A stepper motor is fitted into a hollow bridge beam through an opening in the beam's back, and that opening needs a lid. It keeps fingers and dust away from the motor's plug, and it comes off for service.

Measure from the beam's right end and its centre height. The opening runs from the end 70 mm inboard and is 62 mm high. The beam's back is flat and 96 mm high, with small rounded edges. It has four M3 threads, 7 and 76 mm from the end and 35 mm above and below centre. The metal there is 3 mm thick.

The motor's rear stops 2 mm short of the beam's outer face. An upright closes the beam's end, flush with its back. The lid carries no load except a hand's push. One per robot, 100 a year.

With the motor only 2 mm below the surface, the lid has to stay flat and lie on the outside. A plain sheet does that. I cut it by laser from 1.5 mm stainless steel 304, which needs no paint and stands up to repeated removal.

It measures 87 × 82 mm. That laps 12 mm over the beam at the inboard side and 10 mm above and below, enough to take the screws with metal all round. The opening runs right to the beam's end. A lid that stops 0.5 mm short there, to keep off the upright, leaves a strip 0.5 mm wide and 62 mm high bare: no finger gets in, but dust does. So the lid laps 5 mm onto the upright; the two are flush there, so the sheet still lies flat. The upright's edge has a 2 mm radius, so 3 mm of that lap touches, and a groove of 0.9 mm² in section stays open under the lid's top and bottom edges. The height leaves 7 mm to each edge of the beam's back, clear of the rounding.

The four holes are 3.4 mm for M3, which absorbs the spread of threads drilled in a separate jig. The corners have a 2 mm radius for the hands that take it off. There are no folds, so either face can go outward.

CAD program (CadQuery, mm):

```python
"""Motor lid. x counts from the beam's middle, so the beam's right end is at x = 385; y counts up from its centre height."""

import cadquery as cq

BOTH = (-1, 1)
CLEAR = {3: 3.4, 4: 4.5, 5: 5.5, 6: 6.6, 8: 9}
BASE_W = 770
HALF = BASE_W / 2
CAP_T = 1.5
BEAM_H = 96
MOTOR_LID_X = 303
MOTOR_LID_SCREWS = [(x, s * 35) for x in (309, 378) for s in BOTH]

lid_end = HALF + 5  # laps onto the upright, as the opening runs to the beam's end

lid = (
    cq.Workplane("XY")
    .center((MOTOR_LID_X + lid_end) / 2, 0)
    .rect(lid_end - MOTOR_LID_X, BEAM_H - 14)
    .extrude(CAP_T)
    .edges("|Z")
    .fillet(2)
    .cut(cq.Workplane("XY").pushPoints(MOTOR_LID_SCREWS).circle(CLEAR[3] / 2).extrude(CAP_T))
)

result = lid
```
